Each of a gripper's three jaws (450 a year) carries a finger and slides 30 mm in a greased, hard-anodised aluminium slot. From its underside and inner end, the slot has three grooves a side at heights of 9, 19.5 and 30 mm, 7.1 mm wide at 19 mm from the middle and reaching out to 26 mm, with 15° flanks; a wedge with a T-slide, 26 mm wide on a 14 mm neck, drives it with up to 10 kN on 45° faces where length plus height is 33 and 43 mm. The finger sits at 44 mm height on a 38 mm pad, with M12 screws and 16 mm sleeves, 5 mm deep, at 45 and 89 mm; a plate 41 mm up reaches 33.5 mm along when closed, and the slot's outer end is at 103 mm when open. Closed, the three jaws' inner ends stand 12 mm from the gripper's axis, 120° apart. Underneath, in two of the three jaws, a cam 11.8 mm wide, whose top stands 13.1 mm up, is set along 50 to 87 mm by an M4 spindle 10 mm up, turned from the outer end. The cam's flag, equally wide and with its top 4.2 mm up, reaches 15 mm further out and trips an inductive switch under the slot's floor.

Steel sliding on anodised aluminium must be hard and smooth, so the jaw is milled from 16MnCr5, case-hardened and ground. Round reliefs along the ribs' roots give the grinding wheel room to run out.

The ribs run from the slanted inner end to the outer end, and the jaw is 51 mm wide over them. At the inner end they are cut back at 30°, so that the three noses do not meet when closed. The top ribs are tapered there because they enter first.

Behind the pad the jaw steps down to 40.7 mm and passes 0.3 mm under the plate. The T-slot is 28 mm wide, so its sides stay clear and only the slants bear. Its lips would run out to knife edges, so they are cut 3 mm short below and ramped above.

The cam's room is 12 mm wide and 13.3 mm high. A stepped hole in the outer end takes the spindle's collar and an M8 clamp screw.

The model, in build123d:

```python
"""Base jaw."""

from math import radians, sqrt, tan
from build123d import *

EDGE, MOUTH = 0.5, 0.3  # broken edges, and chamfers of holes
POINT_ANGLE = 140  # of the drills
TAP_DRILL = {3: 2.5, 4: 3.3, 5: 4.2, 8: 6.8, 12: 10.2, 16: 14}
JAW_W = 38
JAW_H = 44
JAW_L = 103
PAD_L, STEP_H = 69, 40.7
RIB_ZS, RIB_H, RIB_ROOT, RIB_ANGLE = (9, 19.5, 30), 6.5, 7, 15
RELIEF_CUTTER_D, RELIEF_Y = 4, 19.6  # round grinding reliefs along the ribs' roots
RELIEF_ZS = [RIB_ZS[0] + (k - 0.5) * (RIB_ZS[1] - RIB_ZS[0]) for k in range(len(RIB_ZS) + 1)]
NOSE_L = RIB_H * tan(radians(30))  # the ribs' corners clear the next jaw's when closed
TAIL_L = 2  # and at the outer end they follow the round outside of the gripper's housing
NOSE_EDGE, RIB_LEAD_L, RIB_LEAD_H = 3, 4, 1.5  # the nose's top edge is chamfered, and the top ribs, which enter first, are tapered
FINGER_XS, FINGER_THREAD, FINGER_DRILL, SLEEVE_D, SLEEVE_DEPTH = (45, 89), 24, 27, 16, 5  # M12, seats for the centring sleeves 16 that come with the fingers
SLANT_FRONT, SLANT_PULL, SLANT_PUSH = 23, 33, 43
TEE_W = 26
NECK_W = 14
TEE_PLAY = 1
TEE_ROOT = 0.8
SLOT_W, MOUTH_W = TEE_W + 2 * TEE_PLAY, NECK_W + 2 * TEE_PLAY
LIP_FLAT_W = SLOT_W - TEE_ROOT * 1.5  # what is ground between the roots
LIP_END, RAMP_ANGLE = 3, 30  # the lips bear only where they are thick: cut short below, and ramped above, where they catch the wedge's T-slide
LIP_CUTTER_D, RAMP_CUTTER_D, QUENCH_FILLET = 6, 4, 0.5  # the step and the cam's room have round roots too, against cracks in the quench
CAM_X0, CAM_X1, CAM_ROOM_W, CAM_ROOM_H, CAM_ROOM_CORNER, FLAG_ROOM_H = 47, 90, 12, 13.3, 3.5, 4.5
SPINDLE_Z, SPINDLE_HOLE_D = 10, 4.1
LOCK_D = 8
LOCK_THREAD = 7
COLLAR_DEPTH = 9
FROM_LEFT = (Align.MIN, Align.CENTER)
CUT = Mode.SUBTRACT


def upward(r, angles, z, y=0):
    """Places on a face that looks up."""
    return [Rot(0, 0, a) * Pos(r, y, z) for a in angles]


def outward(r, angles, z, y=0):
    """Places on a face that looks away from the centre line."""
    return [place * Rot(0, 90, 0) for place in upward(r, angles, z, y)]


def point_length(d):
    return d / 2 / tan(radians(POINT_ANGLE / 2))


def turned(outline):
    """A solid of revolution about z from (radius, height) corners."""
    with BuildPart() as solid:
        with BuildSketch(Plane.XZ):
            Polygon(*outline, align=None)
        revolve(axis=Axis.Z)
    return solid.part


def hole(*steps, mouth=0, point=True, above=0):
    """A hole that runs down from z = 0 in (diameter, depth) steps, with a chamfer at its mouth and a drill's point."""
    r = steps[0][0] / 2
    outline = [(0, above), (r + mouth + above * bool(mouth), above)]
    top = mouth
    for k, (d, depth) in enumerate(steps):
        outline += [(d / 2, -top), (d / 2, -depth)] if k or mouth else [(d / 2, -depth)]
        top = depth
    return turned(outline + [(0, -top - point * point_length(steps[-1][0]))])


def rib_half(y, play=0):
    """Half the thickness of a rib, y from the jaw's middle plane."""
    return RIB_ROOT / 2 + play - (y - JAW_W / 2) * tan(radians(RIB_ANGLE))


def toothed_side(side, tip, play):
    """The corners of three ribs or grooves, from the lowest up."""
    return [(y, z + way * rib_half(y, play)) for z in RIB_ZS for y, way in ((side, -1), (tip, -1), (tip, 1), (side, 1))]


def both_sides(half):
    return half + [(-y, z) for y, z in reversed(half)]


def slanted(low, high, top):
    """The band between two faces at 45 degrees (x + z = low, high), from z = 0 to top."""
    return [(low, 0), (high, 0), (high - top, top), (low - top, top)]


def slanted_way(low, high, width, y=0):
    """A passage with round corners between two such faces, across the whole of the jaw."""
    across = Plane(origin=(0, 0, 0), x_dir=(0, 1, 0), z_dir=(1, 0, -1))
    with BuildPart() as way:
        with BuildSketch(across):
            with Locations((y, (low + high) / 2 / sqrt(2))):
                RectangleRounded(width, (high - low) / sqrt(2), TEE_ROOT)
        extrude(amount=JAW_L, both=True)
    return way.part


def rib_leads():
    """The wedges that are cut from the nose under and over the top ribs, seen from the side."""
    gap = (RIB_ZS[1] - RIB_ZS[0] - RIB_ROOT) / 2
    return [[(0, z + gap + RIB_LEAD_H), (RIB_LEAD_L, z + gap), (RIB_LEAD_L, z - gap), (0, z - gap - RIB_LEAD_H)] for z in RELIEF_ZS[-2:]]


def cam_room(length, height):
    with BuildPart() as room:
        with BuildSketch():
            with Locations((CAM_X0, 0)):
                RectangleRounded(length, CAM_ROOM_W, CAM_ROOM_CORNER, align=FROM_LEFT)
        extrude(amount=height)
        fillet(room.edges().group_by(Axis.Z)[-1], QUENCH_FILLET)
    return room.part


side, tip = JAW_W / 2, JAW_W / 2 + RIB_H
with BuildPart() as jaw:
    with BuildSketch(Plane.YZ):
        Polygon(*both_sides([(side, 0), *toothed_side(side, tip, 0), (side, JAW_H - EDGE), (side - EDGE, JAW_H)]), align=None)
        with Locations(*both_sides([(RELIEF_Y, z) for z in RELIEF_ZS])):
            Circle(RELIEF_CUTTER_D / 2, mode=CUT)
    extrude(amount=JAW_L)
    with BuildSketch():
        Polygon(*[(x, y) for y, x in both_sides([(side, 0), (tip, NOSE_L), (tip, JAW_L - TAIL_L), (side, JAW_L)])], align=None)
    extrude(amount=JAW_H, mode=Mode.INTERSECT)
    # The step passes under the top plate
    with BuildSketch(Plane.XZ):
        with Locations((JAW_L - PAD_L, STEP_H)):
            RectangleRounded(JAW_L, JAW_H, QUENCH_FILLET, align=(Align.MAX, Align.MIN))
    extrude(amount=tip, both=True, mode=CUT)
    chamfer(jaw.edges().filter_by(Axis.Y).group_by(Axis.X)[0].sort_by(Axis.Z)[-1], NOSE_EDGE)
    for y in (tip, -side):
        with BuildSketch(Plane.XZ.offset(-y)):
            for wedge in rib_leads():
                Polygon(*wedge, align=None)
        extrude(amount=RIB_H, mode=CUT)
    # Slanted end and T-slot
    for low, high, half in ((-JAW_H, SLANT_FRONT, tip), (SLANT_FRONT, SLANT_PULL, MOUTH_W / 2)):
        with BuildSketch(Plane.XZ):
            Polygon(*slanted(low, high, JAW_H), align=None)
        extrude(amount=half, both=True, mode=CUT)
    add(slanted_way(SLANT_PULL, SLANT_PUSH, SLOT_W), mode=CUT)
    # The ends of its lips
    with BuildSketch(Plane(origin=(LIP_END, 0, SLANT_PULL - LIP_END), x_dir=(0, 1, 0), z_dir=(1, 0, -tan(radians(RAMP_ANGLE))))):
        RectangleRounded(SLOT_W, 1.25 * RAMP_CUTTER_D, RAMP_CUTTER_D / 2, align=(Align.CENTER, Align.MIN))
    extrude(amount=2 * LIP_END, both=True, mode=CUT)
    with BuildSketch():
        with Locations((SLANT_PULL - LIP_END + LIP_CUTTER_D / 2, 0)):
            SlotOverall(LIP_FLAT_W, LIP_CUTTER_D, rotation=90)
    extrude(amount=LIP_END, mode=CUT)
    with Locations(*[(x, 0, JAW_H) for x in FINGER_XS]):
        add(hole((SLEEVE_D, SLEEVE_DEPTH), (12, FINGER_THREAD), (TAP_DRILL[12], FINGER_DRILL), mouth=MOUTH), mode=CUT)
    # Room for a switching cam, and a way for its flag under the end wall, which also keeps that wall out of the switch's field
    add(cam_room(CAM_X1 - CAM_X0, CAM_ROOM_H), mode=CUT)
    add(cam_room(JAW_L, FLAG_ROOM_H), mode=CUT)
    with Locations(*outward(JAW_L, [0], SPINDLE_Z)):
        add(hole((LOCK_D, LOCK_THREAD), (TAP_DRILL[LOCK_D], COLLAR_DEPTH), (SPINDLE_HOLE_D, JAW_L - CAM_X1 + 1), mouth=MOUTH), mode=CUT)

result = jaw.part
```
